This case holds the motor and gears that turn the sweeping roller of a floor robot, at 1,200 rpm in dust and hair. Take the roller's axis as datum, with height upward and depth outboard from the motor's face. The motor sits at height 37.8, with a 10 mm boss and two M2.5 screws 16 apart, side by side. A gear cluster 36 mm across turns on a 2 x 12 pin at height 15.4, starting at depth 2. The output gear, 22 across and centred at depth 4.4, runs on the roller's axis in a bronze bush 8 x 12 x 6, which lies from depth -5 to 1. A cover closes the gear room at depth 11.4 and holds the pin's outer end; its two screw bosses come down to the case at 20 to each side, height 27, and 2.2 mm screws reach them from the roller's side, through the end wall of the roller's housing. This wall carries the case; it is 2.2 mm thick at the roller's axis and 1.4 at the screws, and has a notch 15.7 wide for the bush's seat. A jammed roller gives 0.3 N m. Quantity: 100,000 a year.

What matters here is that three centres stay put while 0.3 N m pushes them apart: at the output gear's 10.5 mm pitch radius that is 29 N, and 30 N along the line on which the teeth press, 20° off. Glass-filled nylon is stiff and creeps little, and one moulding holds all three: a hole for the motor's boss, a seat for the pin's inner end and a seat for the bush. The cover holds the pin's outer end; its screws have 0.15 mm of play to each side in the case's holes, and the pin can lean by as much. Toward the motor, that takes at most 2 x 0.15 x tan 20° = 0.11 mm of backlash from the large gear's teeth. They have 0.11 mm, and the gear's bore has another 0.06 mm of play to each side on the pin, so the gears still turn. The mould's core forms the gear room and the pin seat together.

The floor is 1.6 mm thick and the wall about 1.65, following the gears with some 0.7 mm of room. Round the motor the room widens to a radius of 11.4, for the screw heads.

The bush is pressed into a nose that stands 5 mm out toward the roller, with a shoulder behind it. The 30 N, 6.4 mm off the bush's middle, makes 4.7 MPa at the edge of its bore. Two ears on the floor let the screws pass through to the cover, so they clamp the case and need no thread in it.

The part in FreeCAD (millimetres):

```python
"""Roller gear case. The motor's face lies on z = 0; z points outboard and y up."""

import math
import FreeCAD as App
import Part
from FreeCAD import Vector


def step(start, length, angle):
    return start[0] + length * math.cos(math.radians(angle)), start[1] + length * math.sin(math.radians(angle))


THIN = 1.7  # the floor's margin round the gear room; the wall is 0.05 less
DRAFT = 0.6
CLEAR = 2.9
SMALL_CLEAR = 2.5
ROLLER_MODULE = 0.7
ROLLER_PINION, ROLLER_WHEEL, ROLLER_GEAR = 14, 50, 30
CASE_FLOOR = 1.6
CASE_LID = 1.8
CASE_DRAFT = 1
LAYER = 3.1
FIRST = CASE_FLOOR + 0.4
SHORT_CASE = 11.4
PIN_D = 2
SHORT_PIN = 12
ROLLER_BOSS = 10
ROLLER_SCREWS = 8
MOTOR_SCREW_Z = CASE_FLOOR - 0.2
ROLLER_BUSH = (8, 12, 6)
ROLLER_CASE_SCREWS = [(20, 27), (-20, 27)]  # from the roller's axis
BLEND = 1.5


def frustum(centre, r0, r1, z0, z1):
    """A round solid with radius r0 at z0 and r1 at z1."""
    if z1 < z0:
        r0, r1, z0, z1 = r1, r0, z1, z0
    base = Vector(centre[0], centre[1], z0)
    if abs(r0 - r1) < 1e-9:
        return Part.makeCylinder(r0, z1 - z0, base)
    return Part.makeCone(r0, r1, z1 - z0, base)


def drafted(centre, radius, z0, z1, draft=DRAFT):
    """The disc at z0, drawn out to z1; it narrows on the way by the draft."""
    return frustum(centre, radius, radius - abs(z1 - z0) * math.tan(math.radians(draft)), z0, z1)


def pilot_holes(points, diameter, mouth, floor, draft=DRAFT):
    """Holes for screws and pins, each with a lead-in; the diameter holds at half the depth."""
    radius, lead, taper = diameter / 2, math.copysign(0.3, floor - mouth), abs(floor - mouth) / 2 * math.tan(math.radians(draft))
    solids = []
    for at in points:
        mouth_cone = frustum(at, radius + 0.3, radius + taper, mouth, mouth + lead)
        solids.append(mouth_cone.fuse(frustum(at, radius + taper, radius - taper, mouth + lead, floor)))
    return solids


def bosses(shape, points, diameter, z0, z1, draft=DRAFT):
    return shape.multiFuse([drafted(at, diameter / 2, z0, z1, draft) for at in points])


def holes(shape, points, diameter, z0, z1):
    for at in points:
        shape = shape.cut(frustum(at, diameter / 2, diameter / 2, z0, z1))
    return shape


def pilots(shape, points, diameter, mouth, floor, draft=DRAFT):
    for hole in pilot_holes(points, diameter, mouth, floor, draft):
        shape = shape.cut(hole)
    return shape


def seats(shape, points, diameter, mouth, floor):
    """Short, straight holes that grip a pin or a bush, or run on one."""
    return pilots(shape, points, diameter, mouth, floor, 0)


def lobes(circles, grow, z0, z1, draft=DRAFT):
    """The gears' circles as one drafted solid; each cone's seam lies inside its neighbour."""
    solids = []
    for (centre, radius), seam in zip(circles, (-90, 90, 90)):
        solid = drafted(centre, radius + grow, z0, z1, draft)
        solid.rotate(Vector(centre[0], centre[1], 0), Vector(0, 0, 1), seam)
        solids.append(solid)
    return solids[0].multiFuse(solids[1:])


def case_outline(circles, ears, diameter, z, shrink=0):
    """The gears' circles and the screw bosses, blended."""
    motor, cluster, roller = [(Vector(c[0], c[1], z), r + THIN) for c, r in circles]
    right, left = [(Vector(x, y, z), diameter / 2) for x, y in ears]
    # counterclockwise from the roller
    rounds = [roller, cluster, right, cluster, motor, cluster, left, cluster]

    # centres of the blends between each circle and the next
    blends = []
    for (a, ra), (b, rb) in zip(rounds, rounds[1:] + rounds[:1]):
        gap = b - a
        distance = gap.Length
        along = ((ra + BLEND) ** 2 - (rb + BLEND) ** 2 + distance ** 2) / (2 * distance)
        across = math.sqrt((ra + BLEND) ** 2 - along ** 2)
        blends.append(a + gap * (along / distance) + Vector(gap.y, -gap.x, 0) * (across / distance))

    edges = []
    for i, (centre, radius) in enumerate(rounds):
        radius -= shrink
        before, after = blends[i - 1] - centre, blends[i] - centre
        start = math.atan2(before.y, before.x)
        sweep = (math.atan2(after.y, after.x) - start) % (2 * math.pi)
        p0, p1, p2 = [centre + Vector(math.cos(a), math.sin(a), 0) * radius
                      for a in (start, start + sweep / 2, start + sweep)]
        edges.append(Part.Arc(p0, p1, p2).toShape())

        following, next_radius = rounds[(i + 1) % len(rounds)]
        to_this = (centre - blends[i]).normalize()
        to_next = (following - blends[i]).normalize()
        middle = (to_this + to_next).normalize()
        p3 = blends[i] + middle * (BLEND + shrink)
        p4 = following - to_next * (next_radius - shrink)
        edges.append(Part.Arc(p2, p3, p4).toShape())
    return Part.Wire(edges)


def motor_holes(centre, toward, spacing):
    return [step(centre, spacing, toward + turn) for turn in (90, -90)]


def pin_ends(depth, length):
    low = (depth + CASE_LID - length) / 2
    return low - 0.05, low + length + 0.05


def roller_axes():
    """Motor, cluster and roller, one above the other."""
    middle = ROLLER_MODULE * (ROLLER_PINION + ROLLER_GEAR) / 2
    return [(0, middle + ROLLER_MODULE * (ROLLER_PINION + ROLLER_WHEEL) / 2), (0, middle), (0, 0)]


ROLLER_AXES = roller_axes()
ROLLER_LOBES = list(zip(ROLLER_AXES, (11.4, 18.7, 11.7)))


def cluster_seats(shape, axes, depth, length):
    """Bosses on a case's floor, each as high as its gear lies."""
    for level, centre in enumerate(axes):
        top = FIRST + level * LAYER - 0.1
        shape = bosses(shape, [centre], 4.6, CASE_FLOOR - 0.5, top)
        shape = pilots(shape, [centre], PIN_D + 0.07, top, pin_ends(depth, length)[0])
    return shape


def motor_seat(shape, centre, toward, spacing, boss):
    """Holes for a motor's boss and for its two screws, which have a locking patch."""
    shape = holes(shape, [centre], boss + 0.1, 0, CASE_FLOOR)
    shape = holes(shape, motor_holes(centre, toward, spacing), CLEAR, 0, CASE_FLOOR)
    return holes(shape, motor_holes(centre, toward, spacing), 5.15, CASE_FLOOR + 1, MOTOR_SCREW_Z)


def bush_seat(shape, centre, bush):
    """A nose outside the floor, with a shoulder for the bush."""
    shape = bosses(shape, [centre], bush[1] + 3.4, 0, 1 - bush[2], CASE_DRAFT)
    shape = seats(shape, [centre], bush[1] - 0.1, 1 - bush[2], 1)
    return holes(shape, [centre], bush[1] - 1.6, 0, CASE_FLOOR)


case = lobes(ROLLER_LOBES, THIN - 0.05, CASE_FLOOR, SHORT_CASE, CASE_DRAFT)
floor_plate = Part.makeLoft([
    case_outline(ROLLER_LOBES, ROLLER_CASE_SCREWS, 6.4, 0),
    case_outline(ROLLER_LOBES, ROLLER_CASE_SCREWS, 6.4, CASE_FLOOR, CASE_FLOOR * math.tan(math.radians(DRAFT))),
], True, True)
case = case.fuse(floor_plate)
case = case.cut(lobes(ROLLER_LOBES, 0, SHORT_CASE, CASE_FLOOR))
case = cluster_seats(case, ROLLER_AXES[1:2], SHORT_CASE, SHORT_PIN)
case = bush_seat(case, ROLLER_AXES[2], ROLLER_BUSH)
case = motor_seat(case, ROLLER_AXES[0], 90, ROLLER_SCREWS, ROLLER_BOSS)
case = holes(case, ROLLER_CASE_SCREWS, SMALL_CLEAR, 0, CASE_FLOOR)

result = case.removeSplitter()
Part.show(result)
```
